A vacuum exhaust hangs from a reactor, and its lowest valve is steadied by a saddle that must be fixed wherever the hanging pipe puts it; this part ties that saddle to the floor. Taking the middle of its base as datum, it stands on two collars of 16 mm, 45 to each side, with M6 screws coming up through them, and the saddle's flat face, 110 wide, lies against its rear, 10 behind the middle, with M6 bolts 25 to each side at a nominal height of 18. The saddle has to be set up to 3 higher and, for service, let down by 10; under vacuum it is pulled to the rear with about 200 N, 64 above the base, and 40 are made a year.

Height has to be adjustable, the rest fixed, so the bolts pass through two upright slots. Each is 8 wide, and its centre line runs from 8 to 21 above the base, which is 10 down and 3 up from the nominal 18. The M6 bolts keep 1 of play on each side for a pipe that hangs slightly off.

The body is a plain block, 110 × 20 × 30, sawn from 6061-T6 flat bar. It is as wide as the saddle, and its height leaves 5 above the slots and 4 below.

The pull tips it with 200 × 64 = 12.8 Nm. On collars of 16 the lever from screw to edge is 8, so each of the two screws holds 800 N, which is little for M6. Their holes go 18 deep into the underside, which allows the long engagement that aluminium wants, and stay 13 clear of the slots.

The model, in OpenSCAD:

```openscad
/* Saddle foot. The saddle is bolted to its slots where the hanging exhaust puts it, and slides down with the pump valve to free the trap. */

$fn = 96;

SIDES = [-1, 1];
SADDLE_W = 110;
SADDLE_T = 20;
SADDLE_HOLES = 90;
SADDLE_FOOT_H = 30;
SADDLE_BOLT_SPAN = 50;
SADDLE_BOLT_UP = 18;
SADDLE_SLOT_W = 8;
SADDLE_TRAVEL = [-10, 3];
eps = 0.01;

module slot() {
    hull()
        for (y = SADDLE_TRAVEL)
            translate([0, y])
                circle(d = SADDLE_SLOT_W);
}

module foot() {
    difference() {
        translate([-SADDLE_W / 2, -SADDLE_T / 2, 0])
            cube([SADDLE_W, SADDLE_T, SADDLE_FOOT_H]);

        for (i = SIDES) {
            translate([i * SADDLE_BOLT_SPAN / 2, 0, SADDLE_BOLT_UP])
                rotate([90, 0, 0])
                    linear_extrude(height = SADDLE_T + 2 * eps, center = true)
                        slot();

            translate([i * SADDLE_HOLES / 2, 0, -eps])
                cylinder(d = 6, h = 18 + eps);
        }
    }
}

foot();
```
